A sliding door, 66 N with its fittings, covers a centrifuge's vacuum chamber. This part is its right-hand track. Sizes are from the chamber's axis (x right, y rearward) and the top plate's upper face (z).

- The rail lies on that plate, which ends at x 159 and y ±146.
- Two rollers, 10 mm diameter, run at x 129 to 135 with axles at z 9. Shut, they stand at y -114 and 139; open, 240 mm further back. Each carries 17 N.
- A guide shoe 10.1 mm high reaches x 136.7.
- Under each shut roller is a leaf spring, top face at z 4. Its 7 mm blade runs 27 mm forward from y -90 or 163 and bends 2 mm down. Its 16 mm square tab, behind, takes two M3 screws from below at x 141, 4 and 12 mm behind the blade.
- M10 tie bolts pass at x 148, y ±100, and clamp a plate at z 18.
- A stop bar screws on at y 394 (M5, x 148, z 9).
- 400 a year.

I make the rail from 30 x 18 mm C45 flat bar, sawn to 540 mm, with the track milled in. C45 stands up to small steel rollers better than mild steel does, and nickel plating keeps the track from rusting.

One slot, 8 mm deep and 10.4 mm high, serves rollers and shoe. It leaves the rollers 0.4 mm of height. Its side wall is 0.3 mm from the shoe but 2 mm from the rollers' ends, so the shoe does the guiding.

Where the springs sit, the slot's floor is cut away so that the blades can sink. Notches 4 mm deep run across the whole underside for the tabs and screw heads, so a cutter can pass straight through.

The 30 mm width leaves at least 5.5 mm of steel on each side of the 11 mm bolt holes. The rear 248 mm overhangs the plate. Its weakest section is at the rear notch, 219 mm from the open door's rear roller, whose load bends it with only 17 × 219 / (22 × 14² / 6) = 5 MPa.

The part in CadQuery (millimetres):

```python
"""Right rail. Here x starts at its inner face, 129 mm right of the chamber's axis; y and z are as in the brief."""

import cadquery as cq

GAP = 0.5
PLATE = (318, 292)
TIES = [(x, y) for x in (-148, 148) for y in (-100, 100)]
TIE_HOLE = 11
DOOR_Y = (-122, 147)
STROKE = 240
ROLLER_Y = (-114, 139)
RAIL_X, RAIL_W, RAIL_H, CHANNEL_DEPTH, CHANNEL_Z = 129, 30, 18, 8, (4, 14.4)
LEAF_L = 27
LEAF_REACH = 24
LEAF_ROOT_R = 3
LEAF_TAB = 16
LEAF_SCREWS = [(12, 4), (12, 12)]
SKIRT_T = 4
BUFFER_T = 3
RAIL_Y = (-PLATE[1] / 2, DOOR_Y[1] + STROKE + SKIRT_T + BUFFER_T)
STOP_SCREW_X = RAIL_X + 19


def block(x, y, z):
    """A box from its extents."""
    return (
        cq.Workplane("XY", origin=(x[0], y[0], z[0]))
        .box(x[1] - x[0], y[1] - y[0], z[1] - z[0], centered=False)
    )


def tapped(plane, at, d, depth, tap):
    """Tapped holes, plain at their major diameter, over a pilot three pitches deeper."""
    pilot = plane.pushPoints(at).circle((d - tap) / 2).extrude(depth + 3 * tap)
    return plane.pushPoints(at).circle(d / 2).extrude(depth).union(pilot)


LEAF_Y = [y + LEAF_REACH for y in ROLLER_Y]
LEAF_NOTCHES = [(y - LEAF_ROOT_R - GAP / 2, y + LEAF_TAB + GAP / 2) for y in LEAF_Y]
LEAF_WINDOWS = [(y - LEAF_L - 3, y + LEAF_TAB + GAP / 2) for y in LEAF_Y]

leaf_screws = [(x, root + y) for root in LEAF_Y for x, y in LEAF_SCREWS]
ties = [(x - RAIL_X, y) for x, y in TIES if x > 0]

rail = block((0, RAIL_W), RAIL_Y, (0, RAIL_H))
rail = rail.cut(block((0, CHANNEL_DEPTH), RAIL_Y, CHANNEL_Z))
for window, notch in zip(LEAF_WINDOWS, LEAF_NOTCHES):
    rail = rail.cut(block((0, CHANNEL_DEPTH), window, (0, CHANNEL_Z[0])))
    rail = rail.cut(block((0, RAIL_W), notch, (0, CHANNEL_Z[0])))

rail = rail.cut(cq.Workplane("XY").pushPoints(ties).circle(TIE_HOLE / 2).extrude(RAIL_H))
rail = rail.cut(
    tapped(
        cq.Workplane("XZ", origin=(0, RAIL_Y[1], 0)),
        [(STOP_SCREW_X - RAIL_X, RAIL_H / 2)], 5, 10, 0.8,
    )
)
rail = rail.cut(
    tapped(cq.Workplane("XY", origin=(0, 0, CHANNEL_Z[0])), leaf_screws, 3, 6.5, 0.5)
)

result = rail
```
